This is the swinging flap that feels obstacles ahead of a small indoor robot. Students should see the switch behind it work. Positions are (sideways from the middle, up from the hinge pin), in mm.

- Two hinges on the inner face: M3 at (±54, -9.5) and (±70, -9.5).
- Spring's guide screw: M3 at (-54, -26).
- Switch leaf, 12 wide, on the inner face: M3 at (-21, -54) and (-21, -63). It reaches to x = 10 along y = -63 and must be able to bend outward, past the flap's inner face.
- Two 12 mm buffers glued inside at (±64, -72); they stop the flap on the chassis.
- Corner guards: they share the outer hinge screws and need M3 at (±70, -80.5).
- The floor is 93 below the pin; stay 6 clear of it.
- Blow: 200 N for milliseconds, on either buffer or midway between them.
- Five a year.

It has to be clear and take a blow, which suits glycol-modified PET sheet; acrylic is more likely to crack. A flat plate is enough, cut by laser and then drilled.

The worst blow lands midway between the buffers: 200 × 128 / 4 = 6,400 N mm. With 5 mm sheet, 84 high less the window's 14, that averages 22 MPa. The blow sits low, so the lower edge sees more, and the sheet yields at about 50. In 4 mm the average alone would be 34 MPa, so I stay at 5 and test it.

The plate is 154 wide, which leaves 7 mm outside the outer screws. It runs from 2 to 86 below the pin and hangs about 7 mm off the floor.

A 26 x 14 window behind the leaf's free end gives the leaf somewhere to bend. Its corners are rounded at 3 so that a crack has no sharp start. All screw holes are 3.4, plain clearance for M3 with nuts.

The model, in CadQuery:

```python
"""Front bumper."""

import cadquery as cq

SIDES = (-1, 1)
M3_CLEAR = 3.4
LOWER_Z, LOWER_T = 20, 3  # ground clearance and thickness
LOWER_TOP = LOWER_Z + LOWER_T
POST_L = 90
UPPER_Z = LOWER_TOP + POST_L
SHEET_CORNER = 3  # radius of the window's corners
KNUCKLE = 3.6
HINGE_HOLE_OUT, HINGE_HOLE_PITCH = 9.5, 16
FLAP_T, FLAP_CORNER = 5, 1.5
FRONT_DROP = 18  # standoffs that carry the front hinges
FRONT_PIN_Z = UPPER_Z - FRONT_DROP - KNUCKLE / 2  # height
FRONT_HINGE_X, FRONT_W, FRONT_TOP, FRONT_H = 62, 154, -2, 84
FRONT_GUARD = dict(start=58, height=86, screw=12, rows=[-35.5, 35.5])
GUIDE_DOWN = 26
LEAF_W = 12
LEAF_FOOT = 9
LEAF_X, LEAF_Z = -21, LOWER_TOP + 7  # its lower screw
LEAF_HOLES = [(0, 0), (0, LEAF_FOOT)]
LEAF_WINDOW = (26, LEAF_W + 2)  # in the flap, for the leaf to bend into


class Bumper:
    """The places on a flap. hand: 1 as its piece is drawn, -1 if flap and leaf are turned over."""

    def __init__(self, z, hinge_x, hand):
        hinges = [s * hand * hinge_x for s in SIDES]  # the spring's guide screw is below the first
        self.screws = [x + s * hand * HINGE_HOLE_PITCH / 2 for x in hinges for s in SIDES]
        self.guide = (self.screws[1], -GUIDE_DOWN)
        self.leaf_down = round(z - LEAF_Z)
        self.leaf_screws = [(hand * LEAF_X, y - self.leaf_down) for _, y in LEAF_HOLES]


FRONT = Bumper(FRONT_PIN_Z, FRONT_HINGE_X, 1)


def guard_screws(guard, top):
    """A guard's two screws on its flap, from the hinge pin: they take its upper two holes."""
    return [(guard["start"] + guard["screw"], top - guard["height"] / 2 + row) for row in guard["rows"][:-3:-1]]


def flap(bumper, x0, x1, top, height, holes):
    """A bumper flap, with the hinge pin's line on y = 0."""
    window = (
        cq.Workplane("XY")
        .box(*LEAF_WINDOW, FLAP_T, centered=(True, True, False))
        .edges("|Z")
        .fillet(SHEET_CORNER)
        .translate((0, -bumper.leaf_down, 0))
    )
    plate = (
        cq.Workplane("XY")
        .box(x1 - x0, height, FLAP_T, centered=(True, True, False))
        .edges("|Z")
        .fillet(FLAP_CORNER)
        .translate(((x0 + x1) / 2, top - height / 2, 0))
        .cut(window)
    )
    screws = [(x, -HINGE_HOLE_OUT) for x in bumper.screws]
    return (
        plate.pushPoints([*screws, bumper.guide, *bumper.leaf_screws, *holes])
        .circle(M3_CLEAR / 2)
        .cutThruAll()
    )


x, y = guard_screws(FRONT_GUARD, FRONT_TOP)[1]

result = flap(FRONT, -FRONT_W / 2, FRONT_W / 2, FRONT_TOP, FRONT_H, [(-x, y), (x, y)])
```
